- Right end of a gantry's bridge: it slides along one guide shaft and carries two cross shafts. 200 a year.
- Datum: the guide shaft's axis (x outward, z up); y from the bridge's front.
- Guide shaft: runs along y, in a ball bushing 21 × 57.
- Cross shafts: 12 mm, along x, at y = 12 and 44, z = 25. They enter from the inner side to x = 9 and are locked after the bridge has been aligned.
- Drive belt: 9 wide at x = 22, teeth downward at z = -8.8. Both ends are fixed here, pull up to 105 N, and need 2 mm of tensioning each.
- Toothed belt grips, one per end: 11 wide, 22 long, 7.2 deep, under the belt, their middles at y = 18 and 44. Each has a slot for an M3 lock screw, cut through along x and long enough in y to slide 2 mm each way, and a dimple in its ends for an M3 tension screw, all at z = -13.1.
- The belt's return run passes at z = -25.
- A motor plate sits on the rear face, its M4 screws at x = -7 and 8, z = 24.
- A sheet cover fits round the upper part, its M3 screws at z = 37: one in the inner side at y = 18, two in the outer side at y = 18 and 51.

Guide bore and cross bores decide whether the gantry runs square, so they belong in one piece. I saw flat bar of 6061 and mill it on five sides to 42 × 62 × 60 mm, then anodise it.

The 21 mm bore runs through the full 62 mm, with a circlip groove at each end of the bushing. The cross bores lie above it with 8.5 mm of metal between. An M5 screw from the top locks each shaft, so this can wait until the bridge is aligned.

The belt passes through a slot in the outer side. Below it, a pocket 52 mm long holds both grips and leaves each 2 mm to its end wall. These walls are 5 mm thick and carry an M3 screw each, which pushes a grip inward and so tensions its belt end. An M3 thread behind each grip takes the screw that locks it. The underside at z = -18 clears the return run by about 6 mm, as its teeth point up and stand 1.2 mm high.

The model, in CadQuery:

```python
"""Right block."""

import cadquery as cq

PITCH = {2: 0.4, 3: 0.5, 4: 0.7, 5: 0.8, 6: 1, 8: 1.25, 10: 1.5, 12: 1.75, 16: 1, 22: 1, 33: 1.5}
LEAD_IN = 0.4
SHAFT_D = 12
Y_SHAFT_X = 265
Y_SHAFT_Z = 230
Y_DRIVE_Z = 213
POST_W = 28
BELT_T = 1.2
PULLEY_D = 16.4
PULLEY_BELT = 8
Y_PULLEY_X = Y_SHAFT_X + POST_W / 2
Y_BELT_X = Y_PULLEY_X + PULLEY_BELT
BUSH_D = 21
LONG_BUSH = 57
CIRCLIP_T = 1
BLOCK_L = 62
BLOCK_IN = 14
BLOCK_OUT = 28
BLOCK_LOW = -18
BLOCK_TOP = 42
X_SHAFTS_Y = (12, 44)
X_SHAFT_Z = 25
PLATE_SCREWS, BLUE_SCREWS_Y, BLUE_SCREW_Z = [(-7, 24), (8, 24)], (18, 51), 37
Y_BELT_Z = Y_DRIVE_Z - Y_SHAFT_Z + PULLEY_D / 2  # the toothed side of the upper run
BELT_SLOT_X = 16.5
BELT_WAY_H = 2.5
POCKET_WALL = 5
Y_CLAMP_T = 7.2
Y_CLAMPS_Y = (18, 44)
Y_JACK_Z = -4.3

# The faces of the block, each with its normal out of the metal
FRONT = cq.Plane.named("XZ")  # points (x, z)
BACK = cq.Plane.named("ZX", (0, BLOCK_L, 0))  # points (z, x)
INWARD = cq.Plane.named("ZY", (-BLOCK_IN, 0, 0))  # points (z, y)
OUTWARD = cq.Plane.named("YZ", (BLOCK_OUT, 0, 0))  # points (y, z)
TOP = cq.Plane.named("XY", (0, 0, BLOCK_TOP))  # points (x, y)
SLOT_WALL = cq.Plane.named("YZ", (BELT_SLOT_X, 0, 0))  # points (y, z)


def drill(body, face, places, d, depth):
    return body.cut(cq.Workplane(face).pushPoints(places).circle(d / 2).extrude(-depth))


def tap(body, face, places, size, depth):
    """A blind thread; its core hole goes two pitches further."""
    body = drill(body, face, places, size, depth)
    return drill(body, face, places, size - PITCH[size], depth + 2 * PITCH[size])


part = cq.Workplane("XY", origin=(-BLOCK_IN, 0, BLOCK_LOW)).box(
    BLOCK_IN + BLOCK_OUT, BLOCK_L, BLOCK_TOP - BLOCK_LOW, centered=False
)

# A bore for ball bushings, with a DIN 472 groove at each end of them
part = drill(part, FRONT, [(0, 0)], BUSH_D, BLOCK_L)
part = part.faces("<Y or >Y").edges("%CIRCLE").chamfer(LEAD_IN)
groove_w = CIRCLIP_T + 0.1
for y in ((BLOCK_L - LONG_BUSH) / 2 - groove_w, (BLOCK_L + LONG_BUSH) / 2):
    part = part.cut(cq.Workplane("XZ", origin=(0, y, 0)).circle((BUSH_D + 1) / 2).extrude(-groove_w))

# The shafts' seats, with their lead-in on the inward side
part = drill(part, INWARD, [(X_SHAFT_Z, y) for y in X_SHAFTS_Y], SHAFT_D, BLOCK_IN + BLOCK_OUT)
part = part.faces("<X").edges("%CIRCLE").chamfer(LEAD_IN)
part = drill(part, TOP, [(-2, y) for y in X_SHAFTS_Y], 5, BLOCK_TOP - X_SHAFT_Z)

roof = Y_BELT_Z + BELT_T
belt_way = cq.Workplane("XY", origin=(BELT_SLOT_X, 0, roof - BELT_WAY_H)).box(
    BLOCK_OUT - BELT_SLOT_X, BLOCK_L, BELT_WAY_H, centered=False
)
pocket_low = Y_BELT_Z - Y_CLAMP_T - 0.05
pocket = (
    cq.Workplane("XY", origin=(BELT_SLOT_X, POCKET_WALL, pocket_low))
    .box(BLOCK_OUT - BELT_SLOT_X, BLOCK_L - 2 * POCKET_WALL, roof - pocket_low, centered=False)
    .edges("|X")
    .fillet(2.1)
)  # the belt clamps slide here
part = part.cut(belt_way).cut(pocket)

jack_x, jack_z = Y_BELT_X - Y_SHAFT_X, Y_BELT_Z + Y_JACK_Z
part = drill(part, FRONT, [(jack_x, jack_z)], 3, POCKET_WALL + 1)
part = drill(part, BACK, [(jack_z, jack_x)], 3, POCKET_WALL + 1)
part = tap(part, SLOT_WALL, [(y, jack_z) for y in Y_CLAMPS_Y], 3, 6.5)
part = tap(part, BACK, [(z, x) for x, z in PLATE_SCREWS], 4, 8)
part = tap(part, INWARD, [(BLUE_SCREW_Z, BLUE_SCREWS_Y[0])], 3, 6)
part = tap(part, OUTWARD, [(y, BLUE_SCREW_Z) for y in BLUE_SCREWS_Y], 3, 6)

result = part
```
